The rear end of a servo motor needs a closed cap over its encoder, with a seat for the encoder's socket. Datum: joint face and shaft axis, z rearward, y up.

- Housing: 75 mm bore, 3 mm deep, whose mouth is an O-ring seat 76.6 mm across and 1.3 long, for a ring 75 x 1.
- M3 x 20 screws enter the housing 6 mm at (22, 36), (-36, 22), (-22, -36), (36, -22).
- Inside: encoder 47 mm across, up to z 14.1, plus a loop of thin leads; screw heads reach radius 35.8 up to z 0.
- Socket on top: seat at y 40.5, centred on x -14.5, z 10.2; flange 18 (x) by 19.5 mm; neck 11 x 5 mm with an O-ring 11 x 1.5; 2 mm thread-forming screws, 4.5 mm deep, at (x -20.5, z 3.7) and (x -8.5, z 16.7).
- Leave driver access to 10 mm heads at (±31.8, ±31.8).
- Within 80 mm square apart from the socket seat, and 25 mm long.
- IP65, about 100 °C inside; 30,000 a year.

Moulding in PBT-GF30 gives the socket's pedestal, O-ring seat and screw holes in one shot, with a slide from above, so nothing is machined.

The cover is 21 mm long with a 2.2 mm roof. The screws bear on lugs 14 mm thick, set in open notches. The thick lobes round them are cored from the joint side to even out the wall.

Moulded diameters vary, so the seal gets its own land of 75.18 mm, held to +0/-0.32. The gap for the 1 mm cord is then 0.71 to 0.87 mm, a squeeze of 13 to 29%. The lip beyond it is 74.64 mm and enters the bore freely. Its 72 mm bore passes the screw heads.

The socket's O-ring sits in a recess 2 mm deep and about 13.3 mm across. The pilot holes are 1.6 mm across and end blind at 5.2 mm.

The part in build123d (millimetres):

```python
"""Encoder cover."""

import math
from build123d import *

COVER_AT = 139
BODY_L = 160
COVER_L = BODY_L - COVER_AT
SIDE, FLAT_W, SCALLOP_R, EDGE_R = 80, 52, 7, 2
SCREW_OFFSET, SCREW_RISE = 22, 36
LEAD_IN, PIN_DRAFT = 0.3, 0.6  # chamfer at each fit; least draft on mouldings
PILOT_PLAY = 0.06  # comes off each spigot
M3_CLEAR = 3.4
BORE_D = 75
SPIGOT_L = 2.8
SPIGOT_D = BORE_D - PILOT_PLAY
GLAND_L = 1.3
COVER_INSET, COVER_DRAFT, COVER_LUG, NOTCH_R = 0.5, 1, 14, 3.5
COVER_BORE, COVER_WALL, COVER_PLAY = 72, 2.2, 0.15
COVER_LAND_D = 75.18
PEDESTAL_X, PEDESTAL_W, PEDESTAL_TOP, PEDESTAL_Z = -14.5, 19, 40.5, 10.2
JACK_NECK_D = 11
JACK_CORD, JACK_GLAND_L = 1.5, 2  # O-ring 11 x 1.5
JACK_FIX_SPOTS = [(-6, 6.5), (6, -6.5)]
JACK_FIX_PILOT = 1.6
JACK_FIX_DEPTH = 5.2


def pinwheel(x, y):
    return [(x, y), (-y, x), (-x, -y), (y, -x)]


def lean(depth, draft):
    return depth * math.tan(math.radians(draft))


COVER_SPOTS = pinwheel(SCREW_OFFSET, SCREW_RISE)


def half_section(*points):
    """A sketch to revolve about z, through (radius, z) or (radius, z, fillet)."""
    with BuildSketch(Plane.XZ) as sketch:
        Polygon(*[p[:2] for p in points], align=None)
        for r, z, radius in (p for p in points if len(p) == 3):
            fillet(sketch.vertices().sort_by_distance((r, z, 0))[0], radius)
    return sketch.sketch


def body_outline(inset=0.0, z=0.0):
    """The scalloped square, smaller by inset all round."""
    side, flat = SIDE - 2 * inset, FLAT_W - 2 * inset
    with BuildSketch(Plane.XY.offset(z)) as sketch:
        Rectangle(side, flat)
        Rectangle(flat, side)
        corners = sketch.vertices().sort_by_distance((0, 0, 0))
        fillet(corners[:4], SCALLOP_R + inset)
        fillet(sketch.vertices().sort_by_distance((0, 0, 0))[-8:], EDGE_R - inset)
    return sketch.sketch


def screw_notches(hand, radius, z):
    """Four open pockets round the heads of the cover screws (hand 1), or their mirror image (hand -1)."""
    reach = 8
    with BuildSketch(Plane.XY.offset(z)) as sketch:
        with Locations(*pinwheel(hand * (SCREW_OFFSET + reach), SCREW_RISE + reach)):
            RectangleRounded(2 * (reach + radius), 2 * (reach + radius), radius)
    return sketch.sketch


PEDESTAL = Plane((PEDESTAL_X, PEDESTAL_TOP, PEDESTAL_Z), x_dir=(1, 0, 0), z_dir=(0, 1, 0))


def socket_well():
    """The encoder socket's hole in the cover, with the seat of its O-ring and the pilot holes of its screws."""
    neck, seat, depth = JACK_NECK_D / 2, JACK_NECK_D / 2 + 0.77 * JACK_CORD, 13
    with BuildPart() as well:
        revolve(half_section((0, 0), (seat + lean(JACK_GLAND_L, 1), 0), (seat, -JACK_GLAND_L), (neck + 0.1, -JACK_GLAND_L),
                             (neck + 0.1 - lean(depth, PIN_DRAFT), -depth), (0, -depth)), Axis.Z)
        with Locations((-neck - 1.1, -neck - 1.5, -3.5)):  # cores the lobe beside it
            Cone(1.4, 1.5, 7)
        with Locations(*[(x, y, -JACK_FIX_DEPTH / 2) for x, y in JACK_FIX_SPOTS]):
            Cone(JACK_FIX_PILOT / 2 - lean(JACK_FIX_DEPTH, PIN_DRAFT), JACK_FIX_PILOT / 2, JACK_FIX_DEPTH)
    return PEDESTAL * well.part


land, lip, wall, roof = COVER_LAND_D / 2, SPIGOT_D / 2, COVER_BORE / 2, COVER_L - COVER_WALL
with BuildPart() as part:
    extrude(body_outline(COVER_INSET), COVER_L, taper=COVER_DRAFT)
    fillet(part.edges().group_by(Axis.Z)[-1], 0.5)
    with BuildSketch(PEDESTAL.offset(-2)):
        RectangleRounded(PEDESTAL_W, 2 * PEDESTAL_Z - 0.4, 1)
    extrude(amount=2, taper=3)
    extrude(screw_notches(1, NOTCH_R + lean(8, 1), COVER_LUG + 8), -8, taper=1, mode=Mode.SUBTRACT)
    revolve(half_section((0, 0), (land, 0), (land, 0.2 - GLAND_L), (lip - COVER_PLAY, -GLAND_L), (lip - COVER_PLAY, LEAD_IN - SPIGOT_L),
                         (lip - COVER_PLAY - LEAD_IN, -SPIGOT_L), (0, -SPIGOT_L)), Axis.Z)
    revolve(half_section((0, -SPIGOT_L), (wall, -SPIGOT_L), (wall - lean(roof + SPIGOT_L, COVER_DRAFT), roof, 1), (0, roof)),
            Axis.Z, mode=Mode.SUBTRACT)
    with BuildSketch(Plane.XY.offset(roof)):  # boss under the socket's inner screw
        with Locations((PEDESTAL_X + JACK_FIX_SPOTS[1][0], PEDESTAL_TOP - JACK_FIX_DEPTH)):
            RectangleRounded(4.4, 3, 1)
    extrude(amount=-4.3, taper=COVER_DRAFT)
    with BuildSketch():  # the lobes are cored to an even wall
        with Locations(*pinwheel(-20.8, 34.8)[1:]):
            Circle(2.9)
        with Locations(*pinwheel(15.6, 36.1), *pinwheel(-15, 36.3)[1:]):
            Circle(1.6)
    extrude(amount=roof, taper=PIN_DRAFT, mode=Mode.SUBTRACT)
    with BuildSketch():  # this core stops short of the socket's hole
        with Locations((-22.3, 32.2)):
            Circle(1.5)
    extrude(amount=7.5, taper=PIN_DRAFT, mode=Mode.SUBTRACT)
    with BuildSketch():
        with Locations(*COVER_SPOTS):
            Circle(M3_CLEAR / 2 + 0.1)
    extrude(amount=COVER_LUG, taper=PIN_DRAFT, mode=Mode.SUBTRACT)
    add(socket_well(), mode=Mode.SUBTRACT)

result = part.part
```
